Rebounding grit would soon wear through the plastic chamber of a pipe-blasting tool. This liner protects the lower half where the jets strike.

Angles count round the half from one seam; x runs along the pipe.
- Chamber wall: radius 82 mm, free from x −420 to −306. Just ahead, the wall steps in to radius 76. A 4 mm rubber lap liner is glued over that step, and over this liner's front from x −320.
- Two nozzle holders, 54 mm across, pass through it at 45° and 135° when they are changed. They slide on axes that lean 48° to the pipe and meet its axis at x −289. Each comes out of a duct 71 mm wide and half round at the rear, whose mouth in the wall runs from x −411 to −315.
- Suction port at 90°: x −405 to −330, 40 mm wide, with corners of 12 mm radius.
- Foam gaskets lie in both seams and must be shielded. The upper half has a liner of the same span, turned by 180°, and the halves must still open.
- 40 a year; glued in.

Rubber throws grit back where a hard wall wears. I cut the liner flat from 6 mm natural rubber sheet and bend it into the half, so it needs no mould.

Six millimetres brings its face to radius 76, level with the step ahead, so no plastic edge faces the rebound and the lap liner lies flat over the joint. The lap liner's own 4 mm edge does face it, but is rubber.

It spans 179.5° but starts 6° past one seam and so laps 5.5° over the other. The upper liner does the same, and both gaskets lie behind solid rubber. Half a degree between their ends lets the halves close.

The jet windows run from x −401 to −321 and, at the wall, 22° to each side. A 54 mm flange at 48° is 73 mm long where it crosses, and sweeps 78 mm through the liner's thickness, so a holder comes out without tearing off the liner. It has only 0.1 mm to spare in front, and the lap liner's edge stands 2.5 mm in its way. By then the holder is free of its seat, and must be eased rearward past that edge. The suction window is 13.5° to each side, 38 mm across at the wall, and so just covers the long edges of the 40 mm port.

Square corners would leave plastic bare: about 12 by 20 mm at each rear corner of a jet window, and 4 mm deep at each corner of the suction port. So I round the jet windows to 28 mm radius at the rear, where the rubber then laps at least 1 mm over the duct's round edge and a holder still passes. The suction window has corners of 12 mm, like its port.

The part in CadQuery (millimetres):

```python
"""Lower blast liner, drawn arched upward at the upper half's angles; it is turned by 180° about the pipe to lie in the lower half."""

import math

import cadquery as cq

SHELL_BORE_R = 82
LAP_X = -298
LAP_ROOT = 8
LAP_WALL = 6
BULKHEAD = 9
REAR_BULKHEAD_X = -434
QUARTERS = {1: (45, 135), -1: (225, 315)}  # the angles of the branches in the upper and the lower half
SEAL_T = 3
RETAINER_T = 2
BLAST_LINER_X = (REAR_BULKHEAD_X + BULKHEAD + SEAL_T + RETAINER_T, LAP_X - LAP_ROOT)  # as thick as the lap, so that no step faces the rebound
JET_WINDOW_X, JET_WINDOW_HALF = (-401, -321), 22
LINER_START, LINER_SPAN, LINER_NOTCH = 6, 179.5, 13.5  # degrees; each liner laps over one seam and shields its gasket
KEEL_WINDOWS = ((-405, -330), (-222, -178))
JET_CORNERS, PORT_CORNERS = (28, 0), (12, 12)  # radii at a window's rear and front; square ones would leave the wall bare


def polar(r, angle):
    return r * math.cos(math.radians(angle)), r * math.sin(math.radians(angle))


def sleeve(xs, r0, r1, a0, a1):
    """Part of a tube about the pipe."""
    middle = (a0 + a1) / 2
    return (
        cq.Workplane("YZ", origin=(xs[0], 0, 0))
        .moveTo(*polar(r1, a0))
        .threePointArc(polar(r1, middle), polar(r1, a1))
        .lineTo(*polar(r0, a1))
        .threePointArc(polar(r0, middle), polar(r0, a0))
        .close()
        .extrude(xs[1] - xs[0])
    )


def window(xs, r, angle, half, corners):
    """A window's cutter, outward from the pipe's axis; at radius r it reaches half an angle to each side."""
    side = r * math.sin(math.radians(half))
    cutter = cq.Workplane("XY").center(sum(xs) / 2, 0).rect(xs[1] - xs[0], 2 * side).extrude(r + 1)
    for end, corner in zip(("<X", ">X"), corners):
        if corner:
            cutter = cutter.edges(f"|Z and {end}").fillet(corner)
    return cutter.rotate((0, 0, 0), (1, 0, 0), angle - 90)


JET_WINDOWS = [(JET_WINDOW_X, a, JET_WINDOW_HALF, JET_CORNERS) for a in QUARTERS[1]]
windows = [*JET_WINDOWS, (KEEL_WINDOWS[0], 90, LINER_NOTCH, PORT_CORNERS)]

result = sleeve(BLAST_LINER_X, SHELL_BORE_R - LAP_WALL, SHELL_BORE_R, LINER_START, LINER_START + LINER_SPAN)
for length, angle, half, corners in windows:
    result = result.cut(window(length, SHELL_BORE_R, angle, half, corners))
```
